- Upper structure of a round robot vacuum: it closes the body, carries the show plate and forms the visible sides of the rear half.
- Datum: floor under the axle's middle; y forward.
- Body outside: radius 167.5 mm. A moving bumper covers the front half; a vent panel fills the left side from 188° to 221° and the removable bin's band the rear from 221° to 319°, both up to about z = 69.3. The bin's latch hooks behind the edge above.
- Chassis: posts end at z = 52, at (-88, 104), (77, 60), (±149.5, -11) and (±80, -124). Its skirt, flush with the body's outside, ends at z = 22.
- Show plate: bosses end at z = 68.8, at (±102, 92), (±72, -4) and (±48, -126).
- Scanner: 62 mm across at (0, -68), with screw heads round it out to 74 mm.
- Two keys reach down near (0, 95).
- Load: 25 N when lifted by the top.
- Number: 60,000 a year.

Seen from outside and screwed from inside, this part suits white ABS, injection moulded with the cavity on the show side. The core forms the bosses.

The deck is a disc 2 mm thick at z = 71.6, with a raised rim round its rear half. The sides, 2.2 mm thick, run down to z = 22 only where bumper, vent panel and bin band leave the body open. The rim continues above the band, and gives the latch its edge.

Six bosses hang 19.6 mm down to the chassis posts. At 25 N each carries about 4 N. Six cups take the show plate's screws from below, so no screw shows.

A 79 mm hole clears the scanner and its screw heads, and one of 44 × 50 mm the keys. Four more openings lie in the deck.

The model, in CadQuery:

```python
"""Top frame."""

import math
import cadquery as cq

DRAFT = 0.6  # on bosses, cored holes and the ends of the sides
WALL = 2.2
PILOT = 2.3
SMALL_CLEAR = 2.4  # holes for 2.2 thread-forming screws
RADIUS = 167.5
SKIRT = 15.5
WAIST = 22
BAND_TOP = 69.3
DECK, DECK_TOP, DECK_R = 71.6, 73.6, 152
OVAL_END = 68
TURRET = (0, -OVAL_END)
TURRET_R = 39.5
BAND_ENDS = (221, 319)
GAP_REAR = -6.5
GAP_SLANT = 0.3
PANEL_AT, PANEL_EDGE = 204.5, -46.6
FRAME_SCREWS, FRAME_JOINT = ((-88, 104), (77, 60), (-149.5, -11), (149.5, -11), (-80, -124), (80, -124)), 52
PLATE_SCREWS, PLATE_JOINT = ((-102, 92), (102, 92), (-72, -4), (72, -4), (-48, -126), (48, -126)), 68.8


def polar(r, angle):
    return r * math.cos(math.radians(angle)), r * math.sin(math.radians(angle))


def tan(angle):
    return math.tan(math.radians(angle))


def corners(points, z, grow=0):
    """A polygon at height z, anticlockwise, with its sides moved out by grow."""
    at, tips = [cq.Vector(*p) for p in points], []
    for k in range(len(at)):
        a, b = (at[k] - at[k - 1]).normalized(), (at[(k + 1) % len(at)] - at[k]).normalized()
        tips.append(at[k] + cq.Vector(a.y + b.y, -a.x - b.x) * (grow / (1 + a.dot(b))) + cq.Vector(0, 0, z))
    return cq.Wire.makePolygon(tips, close=True)


def prism(points, z0, z1, grow=0):
    """The outline extruded from z0 to z1; it narrows on the way by the draft."""
    ends = [corners(points, z0, grow), corners(points, z1, grow - abs(z1 - z0) * tan(DRAFT))]
    return cq.Workplane(obj=cq.Solid.makeLoft(ends, True))


def posts(spots, d, z0, z1):
    """Round bosses or cored holes, d across at the tip z1, and wider toward the root z0."""
    height = abs(z1 - z0)
    way = cq.Vector(0, 0, math.copysign(1, z1 - z0))
    cone = cq.Solid.makeCone(d / 2 + height * tan(DRAFT), d / 2, height, cq.Vector(0, 0, z0), way)
    return cq.Workplane("XY").pushPoints(spots).eachpoint(lambda loc: cone.moved(loc))


def pilots(spots, d, mouth, bottom):
    """Cored holes for thread-forming screws: d across where the thread bites, and narrowing with the draft."""
    return posts(spots, d - 2 * (abs(bottom - mouth) - 4) * tan(DRAFT), mouth, bottom)


def windows(spots, w, h, r):
    """Openings through the deck with rounded corners."""
    return cq.Workplane("XY", origin=(0, 0, 70)).pushPoints(spots).rect(w, h).extrude(5).edges("|Z").fillet(r)


def rim_r(z):
    """The outside of the robot at height z."""
    return RADIUS - (z - SKIRT) * tan(0.7)


def rear_plan(y):
    """All that lies behind the gap at the bumper's ends."""
    return [(-180, -200), (180, -200), (180, y - 13 * GAP_SLANT), (140, y + 27 * GAP_SLANT), (-140, y + 27 * GAP_SLANT), (-180, y - 13 * GAP_SLANT)]


def make_top_frame():
    # raised rim and white sides of the rear half
    frame = (
        cq.Workplane("XZ")
        .polyline([
            (150, DECK),
            (154.2, DECK),
            (154.3, 75.4),
            (rim_r(73) - WALL - 0.7, 73.4),
            (rim_r(72.6) - WALL, 72.6),
            (rim_r(WAIST) - WALL, WAIST),
            (rim_r(WAIST), WAIST),
            (rim_r(75), 75.2),
            (152.4, 77.9),
            (152.2, DECK_TOP),
            (150, DECK_TOP),
        ])
        .close()
        .revolve(360, (0, 0, 0), (0, 1, 0))
        .edges(cq.selectors.NearestToPointSelector((0, 0, 75.2)))
        .fillet(2.2)
        .edges(">Z")
        .fillet(0.8)
    )
    frame = frame.intersect(prism(rear_plan(GAP_REAR - 0.3), 80, 20, 0.6))
    a0, a1 = BAND_ENDS[0] - 10, BAND_ENDS[1]
    band = [(0, 0), polar(400, a0), polar(400, (a0 + a1) / 2), polar(400, a1)]
    panel = [(100, PANEL_EDGE - 0.7), (200, PANEL_EDGE - 0.7), (200, 30), (100, 30)]
    frame = frame.cut(prism(band, 20, BAND_TOP, 0.7))
    frame = frame.cut(prism(panel, 20, BAND_TOP).rotate((0, 0, 0), (0, 0, 1), PANEL_AT))

    # deck with bosses for the chassis screws and cups for the plate's
    deck = (
        cq.Workplane("XY", origin=(0, 0, DECK))
        .circle(DECK_R)
        .extrude(DECK_TOP - DECK)
        .intersect(cq.Workplane("XY").box(320, DECK_R - 0.3 + 160, 5, centered=False).translate((-160, -160, 70)))
    )
    frame = (
        frame.union(deck)
        .union(posts(PLATE_SCREWS, 8.6, DECK, PLATE_JOINT - 1.8))
        .union(posts(FRAME_SCREWS, 6.2, DECK, FRAME_JOINT))
        .cut(pilots(FRAME_SCREWS, PILOT, FRAME_JOINT, DECK))
        .cut(posts(PLATE_SCREWS, 5.4, 75, PLATE_JOINT))
        .cut(cq.Workplane("XY", origin=(0, 0, 60)).pushPoints(PLATE_SCREWS).circle(SMALL_CLEAR / 2).extrude(10))
    )
    return (
        frame.cut(cq.Workplane("XY", origin=(0, 0, 70)).pushPoints([TURRET]).circle(TURRET_R).extrude(5))
        .cut(windows([(0, 95)], 44, 50, 5))
        .cut(windows([(-57, 28), (57, 28)], 66, 32, 8))
        .cut(windows([(-84, -69), (84, -69)], 56, 46, 12))
    )


result = make_top_frame()
```
